Sixteen suction cups hang under the gripper of a fast robot, and each needs a stem that holds it and leads its vacuum of 0.6 bar, so 19,200 stems are used a year. The stem stands in a 10.3 mm wide slot of a 5 mm thick arm, along which it must slide when the cell size changes, and is locked from below by an M10×1 nut 5 mm high. The cup has an M5 thread 5 mm long and seats 16 mm under the arm; above the arm, a hose fitting with the same thread screws in. A cup pulls with 11 N.

One turned piece can be bolt, bracket and air pipe at once. At 19,200 a year it comes off a bar lathe complete, apart from anodising.

The 10 mm thread passes the slot with 0.3 mm of play, and a 14 mm shoulder rests on the arm with nearly 2 mm on either side. Loosening the nut frees the stem to slide. A shoulder that is round all over would not surely keep the stem from turning with the nut, as its friction on the arm only about equals the thread's drag. So the shoulder has two spanner flats at its upper end, 12 mm across and 8 mm long, which a driven tool mills on the same lathe. Below the shoulder, an 8.4 mm neck, 3 mm long, lets the threading tool run out. It lies within the arm's 5 mm, so the nut meets full thread.

A 4.2 mm passage runs from end to end. That is also the tapping size for M5, so the same hole serves both threads: 9 mm deep for the cup, 7 mm for the fitting. The neck still has 2.1 mm of wall, ample for 11 N.

In 6061-T6 a stem weighs about 11 g. Steel would add some 0.35 kg over the sixteen, all of it on the moving tool.

CAD program (CadQuery, mm):

```python
"""Cup stem."""

import cadquery as cq

LENGTH = 43
TAP_DRILL = 4.2

result = (
    cq.Workplane("XZ")
    .polyline([
        (0, 0), (4.4, 0), (5, 0.6), (5, 18), (4.2, 18), (4.2, 21),
        (7, 21), (7, 42.6), (6.6, LENGTH), (0, LENGTH),
    ])
    .close()
    .revolve(360, (0, 0, 0), (0, 1, 0))
)

# spanner flats, 12 across: they hold the stem while its nut is turned
flats = (
    cq.Workplane("XY", origin=(0, 0, 35))
    .pushPoints([(0, -9), (0, 9)])
    .rect(16, 6)
    .extrude(LENGTH - 35)
)
result = result.cut(flats)

# air passage
result = result.faces(">Z").workplane(origin=(0, 0, 0)).hole(TAP_DRILL)

# hose thread
result = result.faces(">Z").workplane(origin=(0, 0, 0)).hole(5, 7)

# cup thread
result = result.faces("<Z").workplane(origin=(0, 0, 0)).hole(5, 9)
```
